A lineman pulls a rubber cable elbow off its bushing by hooking an eye on its top. We need the metal that carries this pull from the hook into the rubber. The proof load is 2,224 N, straight up.

Take the centre of the hook's opening as datum. The opening is 14 mm wide and high in finished rubber, with corner radii of 6.5 mm at the top and 2 mm at the bottom, and a mould post of that shape passes through your part. The rubber eye is 10 mm thick. It is 25 mm wide at its top, 16 mm up, and 32 mm wide 8.5 mm below the datum. From 9.5 to 18 mm below the datum, it stands on a bar 51 mm wide and 13 mm thick.

Under the bar lies the elbow's round crown, 54 mm across, from 18 to 23.5 mm below the datum. Keep the pressure on the rubber under 2 MPa. The elbow works in cabinets that flood. Quantity: 100,000 a year.

At 2 MPa, 2,224 N needs about 1,110 mm² of bearing, far more than the edge of any plate gives. So a 2 mm strip of stainless 304 is folded double over the hook, and its ends turn outward as two feet.

Together the feet measure 46 × 44 mm. Their 17 mm corners keep them inside the 54 mm crown, where square ones would stick out. Beside the leaves, and less four 5 mm holes through which the rubber keys, they press on about 1,500 mm², or 1.5 MPa.

The leaves lean together by 3.5° each, until their heels are 0.5 mm apart and can prop each other. Beside the opening, four strips 6.2 mm wide carry 45 MPa. Beside their bends, the feet see about 250 MPa, roughly the yield of soft 304. Just above the heels it is worse: each leaf takes 1,112 N on a lever of 9.9 mm, or 11 N·m, and its 46 × 2 mm section sees about 360 MPa. Soft strip would bend there, so the strip must be ordered quarter-hard, with a yield of at least 515 MPa. Some of this bending runs on up the narrowing leaves and adds to the 45 MPa beside the opening, so samples must show that the strip takes both its folds and the proof pull.

The opening is 14.4 mm, to slip over the mould's post. The part is blanked, folded with bends of one thickness inside, tumbled and primed for the rubber.

The model, in build123d:

```python
"""Eye ring. One strip, folded double over the hook. Its two feet spread the pull over the whole crown, and rubber keys through them."""

from math import cos, radians, sin
from build123d import *

TOP_R = 27
EYE_Y = 62.5
EYE_FOOT_W = 32
EYE_TOP_W = 25
HOOK_Y, HOOK_W, HOOK_H = 46.5, 14, 14
POST_PLAY = 0.2  # the ring's hole is this much larger a side, to slip over the mould's post
RING_T, RING_BEND, RING_COVER, RING_SHOULDER_Y = 2, 2, 1, 34
RING_LEAN = 3.5  # its leaves lean together, so that their heels prop each other
FOOT_Y, FOOT_W, FOOT_Z, FOOT_R = 24.5, 46, 22, 17
FOOT_HOLE, FOOT_HOLE_X, FOOT_HOLE_Z = 5, 7, 12
RING_Z, LEAN = RING_BEND + RING_T, radians(RING_LEAN)
FOLD_Y = EYE_Y - RING_COVER - RING_Z
LEAF_L = (FOLD_Y - FOOT_Y - RING_Z - (RING_Z + RING_BEND) * sin(LEAN)) / cos(LEAN)  # between fold and heel
FROM_HOOK = Pos(0, -HOOK_Y)  # the part's origin is the centre of the hook's hole; the Y sizes above count from the cable's axis, 46.5 below it


def both_sides(*corners):
    return [*corners, *[(-x, *rest) for x, *rest in reversed(corners)]]


def hook_corners(margin=0):
    x, y = HOOK_W / 2 + margin, HOOK_H / 2 + margin
    return both_sides((x, HOOK_Y - y, 2 + margin), (x, HOOK_Y + y, 6.5 + margin))


LEAF_EDGE = [(FOOT_W / 2, RING_SHOULDER_Y, 2.5), (EYE_FOOT_W / 2, RING_SHOULDER_Y, 2.5),
             (EYE_TOP_W / 2 - RING_COVER, FOLD_Y)]


def outline(*corners):
    """A face in XY through corners (x, y) or (x, y, fillet radius)."""
    with BuildSketch() as sketch:
        Polygon(*[c[:2] for c in corners], align=None)
        for x, y, radius in (c for c in corners if len(c) == 3):
            fillet(sketch.vertices().sort_by_distance((x, y, 0))[0], radius)
    return sketch.face()


with BuildPart() as ring:
    with BuildSketch(FROM_HOOK * Plane.ZY):
        with BuildLine():
            middle = RING_BEND + RING_T / 2
            fold = JernArc((0, FOLD_Y + middle), (1, 0), middle, -90 - RING_LEAN)
            side = PolarLine(fold @ 1, LEAF_L, direction=fold % 1)
            heel = JernArc(side @ 1, side % 1, middle, 90 + RING_LEAN)
            Line(heel @ 1, (FOOT_Z, FOOT_Y + RING_T / 2))
        trace(line_width=RING_T)
        mirror(about=Plane.YZ)
    extrude(amount=FOOT_W / 2, both=True)
    fillet([edge for edge in ring.edges().filter_by(Axis.Y) if abs(edge.center().Z) > FOOT_Z - 1], FOOT_R)
    leaf = outline(*both_sides((FOOT_W / 2, FOOT_Y), *LEAF_EDGE, (LEAF_EDGE[-1][0], EYE_Y)))
    extrude(FROM_HOOK * (leaf - outline(*hook_corners(POST_PLAY))), TOP_R, both=True, mode=Mode.INTERSECT)
    with BuildSketch(Plane.XZ), GridLocations(2 * FOOT_HOLE_X, 2 * FOOT_HOLE_Z, 2, 2):
        Circle(FOOT_HOLE / 2)
    extrude(amount=HOOK_Y, mode=Mode.SUBTRACT)

result = ring.part
```
